- Keeps leaves and rain off the belt and rail of a linear axis on a tea picking robot. The axis lies level, with its open side facing sideways.
- Datum: the middle of the open side.
- It is fixed to an 8 mm thick cap at either end of the axis; each cap has two M4 threads, 484 mm from the datum and 25 mm above and below it.
- A slider runs the length of the axis and reaches round the part above and below. Its opening is 82 mm high.
- Inside the slider, screw heads end 1.6 mm behind the caps' faces; others begin 5 mm in front of them.
- No load but its own weight. It must come off for belt service.
- Outdoor use, 20 a year.

The slider's opening sets the shape: a flat strip that it can straddle. At 80 mm high the cover leaves 1 mm above and below.

It is laser cut from 2 mm aluminium 5052 and anodised, which suits rain and needs no folding. On the caps' faces it leaves 1.6 mm to the screw heads behind and 3 mm to those in front. A folded edge would stiffen it, but would take up that room.

The strip stands on edge, so its 0.4 kg acts in its own plane and doesn't bend it towards the slider. Pushed by hand in the middle it does give way and can touch the slider. I accept that for a part that only keeps dirt out.

It is 982 mm long, 3 mm more than the caps at each end. Four 4.5 mm holes take M4 screws from the open side. With these out, the flat strip slides off endways through the slider.

The part in CadQuery (millimetres):

```python
"""Bridge cover."""

import cadquery as cq

CHANNEL_HALF = 480
CAP_T = 8
LID_W = 80
LID_T = 2
LID_SCREWS = (-25, 25)
CLEAR = {2: 2.4, 2.5: 2.9, 3: 3.4, 4: 4.5, 5: 5.5, 6: 6.6, 8: 9, 10: 11}
BOTH = (-1, 1)

result = (
    cq.Workplane("YZ")
    .rect(2 * (CHANNEL_HALF + CAP_T + 3), LID_W)
    .extrude(LID_T)
    .pushPoints([(k * (CHANNEL_HALF + CAP_T / 2), z) for k in BOTH for z in LID_SCREWS])
    .circle(CLEAR[4] / 2)
    .cutThruAll()
)
```
